Close the front end of a fogger's sheet-metal base, and let the engine's round guard rest on the closure.

Dimensions in mm, measured left of the barrel's centre line and up from the deck:
- The base is a 1.5 mm stainless tray with the outside profile (-46, 84), (-46, 52), (-62, 36), (-62, 0), (76.5, 0), (76.5, 96). Lower folds: 3 outer radius.
- The guard is 150 in diameter, its axis at (0, 152). Up to 80 N of weight rests here.
- A strip of the tray's floor, 80 wide and centred, runs on forwards past the closure.
- A 6 mm solution pipe passes at (49, 22) in a grommet with a 10 mm groove for 1.5 sheet. It slides with heat.
- Spilt petrol must not collect in the tray.

Yearly need: 100.

Spilt petrol decides the lower edge. Two notches, 12 mm wide and 5 mm high, sit at 50 mm right and 58 mm left, outside the floor strip. With the 1.5 mm floor behind them they leave 3.5 mm open, right down at floor level. A third notch, 80.4 mm wide and 1.5 mm high, lets the strip through.

The top edge is cut to the guard's own 150 mm circle. The guard lies in this cradle from about 32 mm right to 50 mm left of centre, so it cannot roll off sideways. At 80 N the edge of a 1.5 mm sheet is ample.

Thickness follows the pipe's grommet, which sits in a 10 mm hole. The plate is laser cut from 304, without a fold, welded to the tray's end and brass plated with it.

CAD program (OpenSCAD, mm):

```openscad
// Base front plate.

$fn = 96;

BARREL_W = 152;
GUARD_D = 150;
BOSS_TOP = 22;
HOLDER_L = 20;
BANJO_T = 10;
SEAL_RING = 1;
PIPE_W = 22;
PIPE_V = BOSS_TOP + HOLDER_L + 2 * SEAL_RING + BANJO_T / 2;
BASE_T = 1.5;
BASE_BEND = 1.5;
BASE_RIGHT = -62;
BASE_KNEE = 36;
BASE_WAIST = [-46, 52];
BASE_LIP = 84;
BASE_REAR_H = 96;
BASE_LEFT = GUARD_D / 2 + BASE_T;
TOE_W = 80;
DRAINS = [-50, 58];
DRAIN = [12, 5];
PIPE_GROMMET_HOLE = 10;

corner = BASE_T + BASE_BEND;

BASE_END = [
    [BASE_WAIST[0], BASE_LIP, 0],
    [BASE_WAIST[0], BASE_WAIST[1], BASE_BEND],
    [BASE_RIGHT, BASE_KNEE, corner],
    [BASE_RIGHT, 0, corner],
    [BASE_LEFT, 0, corner],
    [BASE_LEFT, BASE_REAR_H, 0]
];

function xy(p) = [p[0], p[1]];
function unit(v) = v / norm(v);

// The arc of radius r that rounds corner b between a and c.
function arc(a, b, c, r) =
    let (
        u = unit(a - b),
        v = unit(c - b),
        half = acos(u * v) / 2,
        centre = b + unit(u + v) * r / sin(half),
        start = b + u * r / tan(half) - centre,
        from = atan2(start[1], start[0]),
        sweep = sign(cross(-u, v)) * (180 - 2 * half),
        steps = $fn / 4
    )
    [for (i = [0 : steps]) centre + r * [cos(from + sweep * i / steps), sin(from + sweep * i / steps)]];

// A closed outline through points; the third number rounds that corner.
module outline(points) {
    n = len(points);
    polygon([
        for (i = [0 : n - 1])
            let (p = points[i])
            each p[2] > 0
                ? arc(xy(points[(i + n - 1) % n]), xy(p), xy(points[(i + 1) % n]), p[2])
                : [xy(p)]
    ]);
}

linear_extrude(BASE_T)
    difference() {
        outline(concat(BASE_END, [[0, BASE_REAR_H, 0], [0, BASE_LIP, 0]]));
        translate([0, BARREL_W])  // the guard lies in this cradle
            circle(d = GUARD_D, $fn = 360);
        translate([PIPE_V, PIPE_W])
            circle(d = PIPE_GROMMET_HOLE);
        square([TOE_W + 0.4, 2 * BASE_T], center = true);
        for (v = DRAINS)
            translate([v, 0])
                square([DRAIN[0], 2 * DRAIN[1]], center = true);
    }
```
